- Dark detail over the front of a toy robot's right shoulder; it swings with the white ABS arm.
- Datum, arm hanging: x outward from the arm's centre line, z up from the shoulder axis, y forward from the arm's seam.
- The recess is 0.6 mm deep and follows the rounded shoulder. Its edge curves through (-3.9, 0.05), (5.75, 12.5) and (-3.0, 17.15). It runs out at the arm's inner end, x -17.0 at the seam and drafted to -16.74 at the front, between z -1.6 and 16.0, and stops at y 10.45.
- The robot's body stands still at x -17.5.
- Two 2.4 mm holes run straight from front to back at (x, z) = (-10.5, 9.5) and (-2, 9.5), with flat 5 mm seats behind, at y 13.2 and 15.3 in turn.
- Handled and scratched daily; the colour must last.
- Yearly need: 100,000.

The cap passes the body with every move of the arm, so its inner edge ends at x -16.7. That is 0.04 to 0.16 mm short of the arm's drafted end and at least 0.8 mm from the body, and it cannot rub.

It is injection moulded in black ABS, coloured right through, because paint here would scratch. The shell is about 1.2 mm thick and stands 0.65 mm above the arm. Its underside follows the shoulder with 0.05 mm to spare, and its curved edge keeps 0.15 mm from the recess. It ends at y 10.6, short of the recess's own end.

Two 2.2 mm pegs pass through the holes. Their ends are formed with heat into heads 4.0 mm wide and 0.9 mm high on the flat seats, so nothing shows outside. As moulded they run 3.1 mm past the seats to supply that material. Both pegs point the same way, so the cap goes on in one straight push.

The model, in CadQuery:

```python
"""Right shoulder cap. It is drawn as a left one, with x and z as in the brief but forward at -y; the last line mirrors it, which puts outward at -x."""

import math
import cadquery as cq

WALL = 1.6
DRAFT = 0.75
LEAN = math.tan(math.radians(2))  # draft of the sculpted skins at their rim
SLOPE = math.tan(math.radians(DRAFT))
RECESS, TRIM_GAP = 0.6, 0.05
PEG_D = 2.2
PEG_SEAT_D = 5.0
STAKE_D = 4.0
STAKE_H = 0.9
SHOULDER_X = 41.5
ARM_X = 59.0
ARM_ROOT = SHOULDER_X + 0.5 - ARM_X
# rows of the skin, lofted upward: z, w, front, rear, n, x, fall
SHOULDER = ((ARM_ROOT, 19, 19.6, 19, 2, 0, -SLOPE), (-10, 19.4, 20.3, 18.4, 2.05, 0, 0), (-2, 19.2, 21.1, 16.8, 2.15, 1.2, 0), (5.5, 16.8, 21, 14.4, 2.15, 2.6, 0),
            (10.5, 13.8, 18, 11.4, 2.15, 2.8, 0), (13, 10.6, 13.4, 8.4, 2.1, 2, 0), (14.1, 5, 6, 4, 2, 1, SLOPE))
CAP = ((ARM_ROOT + 0.3, -1.4), (-4, 0.2), (5.6, 12.5), (-3, 17), (ARM_ROOT + 0.3, 15.8))
CAP_H, CAP_END, CAP_PEGS = 0.65, -10.6, [(-10.5, 9.5), (-2, 9.5)]


def flow(rows):
    """Close rows on smooth curves that pass through the given ones and never overshoot them."""
    steps = [math.hypot(b[0] - a[0], max(abs(v - u) for u, v in zip(a[1:4], b[1:4]))) for a, b in zip(rows, rows[1:])]
    rates = [[(v - u) / h for u, v in zip(a, b)] for a, b, h in zip(rows, rows[1:], steps)]
    inner = [[3 * (g + h) * p * q / ((g + 2 * h) * q + (2 * g + h) * p) if p * q > 0 else 0 for p, q in zip(a, b)]
             for a, b, g, h in zip(rates, rates[1:], steps, steps[1:])]
    slopes, out = [rates[0], *inner, rates[-1]], []
    for k, h in enumerate(steps):
        count = math.ceil(h / 0.15)
        for t in (i / count for i in range(count)):
            out.append(tuple((1 + 2 * t) * (1 - t) ** 2 * a + t * (1 - t) ** 2 * h * p + t * t * (3 - 2 * t) * b + t * t * (t - 1) * h * q
                             for a, b, p, q in zip(rows[k], rows[k + 1], slopes[k], slopes[k + 1])))
    return [*out, rows[-1]]


def between(rows, marks, mark):
    """The row at which a rising list of marks, one for each row, reaches mark."""
    k = min(max(sum(m <= mark for m in marks), 1), len(rows) - 1)
    t = (mark - marks[k - 1]) / (marks[k] - marks[k - 1])
    return tuple(a + (b - a) * t for a, b in zip(rows[k - 1], rows[k]))


def levels(zone, inset):
    """The rows of a whole skin, inset by a wall (or raised, if that is negative)."""
    rows = flow(zone)
    heights = [row[0] for row in rows]
    low, high = heights[0] + max(inset, 0), heights[-1] - max(inset, 0)
    pick, out = min if inset > 0 else max, []
    for z in (low, *(z for z in heights[::2] if low + 0.02 < z < high - 0.02), high):
        near = [(q, math.copysign(math.sqrt(max(inset ** 2 - (q[0] - z) ** 2, 0)), inset))
                for q in rows if z - abs(inset) < q[0] <= z + abs(inset)]
        w, front, rear = (pick(q[i] - t for q, t in near) for i in (1, 2, 3))
        if min(w, front, rear) > 0.5:
            row = between(rows, heights, z)
            out.append((row[0], w, front, rear, *row[4:]))
    return [(*out[0][:6], rows[0][6]), *out[1:-1], (*out[-1][:6], rows[-1][6])]


def spot(row, angle):
    """A point of a row: angle runs from 0 at the +x rim over the centre line to pi."""
    z, w, depth, _, n, shift, fall = row
    c, s = math.cos(angle), abs(math.sin(angle))
    k = (abs(c) ** n + s ** n) ** (-1 / n)
    x = (w - LEAN * depth * s * k) * c * k
    y = depth * s * k
    return cq.Vector(shift + x, -y, z - fall * y)


def skin_y(rows, x, z):
    """Where a line along y meets the skin."""
    heights = [row[0] for row in rows]
    level = z
    for _ in range(4):
        row, low, high = between(rows, heights, level), 0, math.pi
        for _ in range(18):
            point = spot(row, (low + high) / 2)
            low, high = ((low + high) / 2, high) if point.x > x else (low, (low + high) / 2)
        level += z - point.z
    return point.y


def stations(rows, step):
    """Rows at even steps along the profile."""
    marks = [0]
    for a, b in zip(rows, rows[1:]):
        marks.append(marks[-1] + math.dist(a[:3], b[:3]))
    count = max(2 * round(marks[-1] / step / 2), 10) - 1
    count += 2 * (count % 10 == 7)  # at these counts the loft is a plain cubic
    return [between(rows, marks, marks[-1] * k / count) for k in range(count + 1)]


def section(row, count=14):
    """The front half of a row, closed by a line at y = 0."""
    nudge = math.pi / count / 200
    ways = [(spot(row, nudge) - spot(row, 0)) * 200, (spot(row, math.pi) - spot(row, math.pi - nudge)) * 200]
    points = [spot(row, math.pi * k / count) for k in range(count + 1)]
    curve = cq.Edge.makeSpline(points, tangents=ways, parameters=list(range(count + 1)), scale=False)
    return cq.Wire.assembleEdges([curve, cq.Edge.makeLine(points[-1], points[0])])


def crosswise(solid):
    """Lays a skin that was lofted upward along x."""
    return solid.mirror(cq.Vector(1, 0, -1))


def shoulder_skin(inset):
    """The shoulder's skin under and over the cap, run on past the arm's root."""
    first = SHOULDER[0]
    zone = ((first[0] - 3, *first[1:6], 0), (*first[:6], 0), *SHOULDER[1:])
    rows = [row for row in levels(zone, inset) if first[0] - 2 <= row[0] <= 11.5]
    return crosswise(cq.Solid.makeLoft([section(row) for row in stations(rows, 2.5)]))


def seat_y(rows, x, z):
    """The level of the flat seat on which a peg is staked."""
    r = PEG_SEAT_D / 2
    return round(max(skin_y(rows, x + r * math.cos(k * math.pi / 4), z + r * math.sin(k * math.pi / 4)) for k in range(8)) + 0.4, 1)


def cap_outline():
    """The cap's outline in x and z."""
    corners = [cq.Vector(*at) for at in CAP]
    start, side, end = (cq.Vector(*way).normalized() for way in ((1, 0.05), (0.15, 1), (-1, -0.1)))
    edges = [
        cq.Edge.makeSpline(corners[:3], tangents=[start, side]),
        cq.Edge.makeSpline(corners[2:], tangents=[side * 0.5, end], scale=False),
        cq.Edge.makeLine(corners[-1], corners[0]),
    ]
    return cq.Sketch().face(cq.Wire.assembleEdges(edges)).clean()


def shoulder_cap():
    cap = cq.Workplane("XZ", origin=(0, -30, 0)).placeSketch(cap_outline()).extrude(-(CAP_END + 30))
    cap = cap.cut(cq.Workplane(obj=shoulder_skin(RECESS - TRIM_GAP)))

    # pegs, as staked
    wall, recess = levels(SHOULDER, WALL), levels(SHOULDER, RECESS)
    for x, z in CAP_PEGS:
        y, start = seat_y(wall, z, x), skin_y(recess, z, x) - 3
        length = y - start
        seat = cq.Vector(x, y, z)
        peg = cq.Solid.makeCone(PEG_D / 2, PEG_D / 2 + length * math.tan(math.radians(0.6)), length, seat, cq.Vector(0, -1, 0))
        stake = cq.Solid.makeCylinder(STAKE_D / 2, STAKE_H, seat, cq.Vector(0, 1, 0))
        cap = cap.union(cq.Workplane(obj=peg).union(cq.Workplane(obj=stake)))

    return cap.intersect(cq.Workplane(obj=shoulder_skin(-CAP_H)))


result = shoulder_cap().mirror("YZ")
```
